- Fixes the direction in which a gas tap's hose connection points, once the tap is screwed into a burner.
- The tap's nose is M10 × 1 and passes through a tapped wall. The nut jams against the outside of that wall, on a flat spot 16 mm across.
- Measured outward from the wall, the nose is threaded to 3 mm, and the tap's 10 mm barrel begins at 5.3 mm. The nut goes on from the nose's free end, before the tap is fitted.
- A 50 N tug on the hose, 23.5 mm off the axis, tries to turn the tap: 1.2 N m.
- Rain, and up to about 65 °C.
- 20,000 a year.

There is 5.3 mm between wall and barrel, and the nut needs room to back off while the tap is being turned to its direction. At 3 mm thick it leaves 2.3 mm, and it still has three full pitches of thread.

I make it 12 mm across flats. Its corners then measure 13.9 mm and stay within the 16 mm flat spot. That leaves only 1 mm of brass outside the thread at the flats, which is enough for a jam nut tightened with a short spanner.

Free-cutting C360 brass matches the tap and does not rust. The nut is turned from hexagon bar: faced, drilled, tapped and parted. Both ends have their corners turned off at 30 degrees, so either face can go against the wall.

CAD program (OpenSCAD, mm):

```openscad
// Lock nut. Jams the valve's nose in the burner, with the barb pointing the chosen way.

$fn = 96;

NOSE_D = 10;
LOCK_AF = 12;
LOCK_HEIGHT = 3;

eps = 0.01;

function polar(radius, angle) = radius * [cos(angle), sin(angle)];

// A solid of revolution about z, from [radius, z] points.
module turned(points) {
    rotate_extrude() polygon(points);
}

// A hexagon standing on z = 0, its corners turned off at 30 degrees.
module hexagon(across_flats, height) {
    flat = across_flats / 2;
    turn = polar(1.5, 30);
    run = turn[0];
    rise = turn[1];

    intersection() {
        cylinder(h = height, d = across_flats / cos(30), $fn = 6);
        turned([
            [0, 0],
            [flat, 0],
            [flat + run, rise],
            [flat + run, height - rise],
            [flat, height],
            [0, height]
        ]);
    }
}

module nut() {
    difference() {
        hexagon(LOCK_AF, LOCK_HEIGHT);
        translate([0, 0, -eps]) cylinder(h = LOCK_HEIGHT + 2 * eps, d = NOSE_D);
    }
}

nut();
```
